Design the sliding door of a clear spider enclosure. It runs in two level grooves, 3.4 mm wide and 3 mm deep, whose floors are 86 mm apart. Measured to the right from its stop at the left wall and up from the track's middle, the right wall's outer face is at 97 mm, where the shut door should end flush.

Two disc magnets, 4 x 2 mm, are fixed in the wall in front of it, 6 mm from the stop and 25 mm above and below the middle. Matching discs in the door must draw it shut. A grip on its front face at the right edge passes on up to 50 N toward the stop. The door is misted daily and taken out for washing, and 300 are made a year.

The grooves set the thickness, and its tolerance sets the material. Cast acrylic of 3 mm may measure 3.7 mm and jam. Extruded acrylic stays within 2.85 to 3.15 mm.

The door is 97 x 85.7 mm. Standing on the lower groove's floor, it has 0.3 mm of play at the top and still enters the upper groove by 2.7 mm. Corners of 1 mm radius lead it into the grooves and spare the hand.

Two through holes of 4.15 mm take the discs with room for epoxy. They are 9 mm from the left edge, 3 mm short of the fixed discs, so the magnets pull toward the stop as well as across the gap.

The 50 N push bears on an edge of about 250 mm², which is 0.2 MPa. Laser cutting makes holes and outline in one go.

The part in FreeCAD (millimetres):

```python
"""Door."""

import FreeCAD as App
import Part
from FreeCAD import Vector

SHEET = 3
WIDTH = 100  # square footprint
OPENING_H = 80
GROOVE_DEPTH = 3
DOOR_PLAY = 0.3  # under the upper groove's floor
DOOR_W = WIDTH - SHEET
TRACK_H = OPENING_H + 2 * GROOVE_DEPTH
DOOR_H = TRACK_H - DOOR_PLAY
DOOR_CORNER_R = 1  # leads into the grooves and spares the hand
GLUE_PLAY = 0.15  # room for epoxy round a disc
CATCH_D = 4
CATCH_SPACING = 50
CATCH_INSET = 9  # from the door's leading edge

door = Part.makeBox(DOOR_W, DOOR_H, SHEET, Vector(0, -DOOR_H / 2, 0))
upright_edges = [e for e in door.Edges if e.BoundBox.ZLength > SHEET / 2]
door = door.makeFillet(DOOR_CORNER_R, upright_edges)

catch_holes = [
    Part.makeCylinder((CATCH_D + GLUE_PLAY) / 2, SHEET, Vector(CATCH_INSET, y, 0))
    for y in (-CATCH_SPACING / 2, CATCH_SPACING / 2)
]

result = door.cut(catch_holes)
Part.show(result)
```
